This rail forms the front corner of a lift platform's guard and carries a gate. Heights are from the floor, distances back from the closed gate's mid-plane. The top rail, at least 1,100 mm high, must end against a vertical plate 138 mm back, 100 mm high with its top at 1,215 mm. Below, a 31.75 mm square rail centred at 620 mm meets the corner upright from behind. Gate hinge lugs join the upright's rear face at 675, 748, 1,072 and 1,145 mm. Two springs each hook a 2.5 mm wire leg 8 mm into that face, at 684 and 1,081 mm, 7 mm inward of its centre. Loads are 500 N outward at the corner, and 500 N forward on the gate, 333 mm from the upright. Make 400 a year.

One tube with one bend gives top rail and upright without a welded corner at hand height. It is 31.75 mm square mild steel S235, bent over a mandrel to a 50 mm centre-line radius. That is tight for this size, so the wall is 3 mm to keep the faces from caving in.

The top leg's centre is at 1,199 mm, which puts its upper face level with the plate's top at 1,215 mm. The upright ends level with the underside of the lower rail.

Pushed forward, the gate twists the upright with 500 × 0.333 = 167 N·m, or 34 MPa in shear. A 500 N push at the corner bends the top leg at its end plate with 69 N·m, about 26 MPa.

Two 3.5 mm holes take the spring legs. They go through the rear wall only, and the hollow inside leaves room for the rest of the leg. They are drilled after bending, so that their heights stay true.

CAD program (CadQuery, mm):

```python
"""Near hoop.

The origin is where the centre lines of top leg and upright would cross, 1,199 mm above the floor
and in the closed gate's mid-plane; x points back, y inward, z up. Levels such as RAIL_TOP count
from the ground, 280 mm below the floor of the lowered platform.
"""

import cadquery as cq

IN = 25.4
STOUT = 6.35
TUBE = 1.25 * IN
HEAVY = 3
NEAR = -1
HALF = 370
RAIL_Y = HALF - TUBE / 2
GATE_X, RAIL_TOP, MID_Z, RAIL_BEND = -130, 1495, 900, 50
RAIL_Z = RAIL_TOP - TUBE / 2
GATE_Z = MID_Z - TUBE / 2
HINGE_Y = 354
HINGE_ZS = (955, 1352)
HINGE_H = 73
WIRE = 2.5
COIL_R = 7
COIL_PITCH = 2.8
COIL_TURNS = 19
COIL_FROM = 90
COIL_TO = 196
COIL_ANGLE = 360 * (COIL_TURNS + 1) + COIL_FROM - COIL_TO
COIL_H = COIL_PITCH * COIL_ANGLE / 360
LEG_HOLE = 3.5
BOX_X = 8

HOOP_HOLES = [(NEAR * (HINGE_Y - RAIL_Y - COIL_R + (LEG_HOLE - WIRE) / 2), z + (HINGE_H + NEAR * COIL_H) / 2 - RAIL_Z)
              for z in HINGE_ZS]
END_X = BOX_X - GATE_X

line = (
    cq.Workplane("XZ")
    .moveTo(END_X, 0)
    .lineTo(RAIL_BEND, 0)
    .tangentArcPoint((0, -RAIL_BEND), relative=False)
    .lineTo(0, GATE_Z - RAIL_Z)
    .wire()
)


def bar(size, radius):
    section = cq.Sketch().rect(size, size).vertices().fillet(radius)
    return cq.Workplane("YZ", origin=(END_X, 0, 0)).placeSketch(section).sweep(line)


blank = bar(TUBE, STOUT).cut(bar(TUBE - 2 * HEAVY, STOUT - HEAVY))

result = (
    blank.copyWorkplane(cq.Workplane("YZ", origin=(TUBE / 2, 0, 0)))
    .pushPoints(HOOP_HOLES)
    .hole(LEG_HOLE, 6)
)
```
